A robot's swivel must turn a full 360° and still meet a hard stop. A loose stop piece slides in an arc in the base, and a lug on the swivel pushes it to either end. Heights are from the floor of the base's slot.

- Slot: 90 mm wide, 24 deep, centreline radius 315 mm; the piece's centre can travel 13° each way.
- A plate covers the slot from 24 to 44 mm, with an opening 49 mm wide along the arc. Its round ends are centred 16° each way.
- Lug: flat faces 40 mm either side of its centreline, from 97 mm up to the deck at 147 mm.
- With the piece at its end, the lug's centreline must pass the slot's middle by at least 1°.
- The drive's peak pushes with 24.8 kN and must not bend it.
- In a crash it should give way before the castings do, and be replaced alone.
- 1,000 a year.

The piece has to slide without tipping, carry 24.8 kN and bend beyond that. All of it is round, so it is turned from C45 and blackened.

The foot is 89.8 mm across and 23.6 high. It slides with 0.2 mm of side play and stays flat under the plate. The neck is 44 mm, which leaves 2.5 mm each side in the opening, and at the end of its travel 19 mm ahead, to bend into. The lug's lower edge strikes 73.4 mm above the foot: 24.8 kN × 73.4 = 1,820 N m, over 8,360 mm³ is 218 MPa, against a yield of about 305. Fully bent, the neck gives way near 44³ / 6 × 305 / 73.4 = 59 kN.

Above 56 mm it tapers to 28 at the top. The lug therefore touches it low, where the lever is shortest. It is 36 mm thick there, so the lug's centreline gets 2.4° past the middle. The top, at 140 mm, clears the deck by 7.

CAD program (CadQuery, mm):

```python
"""Stop dog."""

import cadquery as cq

DOG_FOOT = 90
DOG_DEPTH = 24
DOG_NECK = 44

foot = (
    cq.Workplane("XY")
    .circle(DOG_FOOT / 2 - 0.1)
    .extrude(DOG_DEPTH - 0.4)
    .faces("<Z").edges().chamfer(1)
    .faces(">Z").edges().chamfer(0.5)
)

neck = (
    cq.Workplane("XZ")
    .polyline([
        (0, DOG_DEPTH - 0.4),
        (DOG_NECK / 2, DOG_DEPTH - 0.4),
        (DOG_NECK / 2, 56),
        (14, 140),
        (0, 140),
    ])
    .close()
    .revolve(360, (0, 0, 0), (0, 1, 0))
    .faces(">Z").edges().fillet(4)
)

# root of the neck
root = cq.selectors.BoxSelector(
    (-DOG_NECK / 2 - 1, -DOG_NECK / 2 - 1, DOG_DEPTH - 1),
    (DOG_NECK / 2 + 1, DOG_NECK / 2 + 1, DOG_DEPTH),
    boundingbox=True,
)

result = foot.union(neck).edges(root).fillet(2)
```
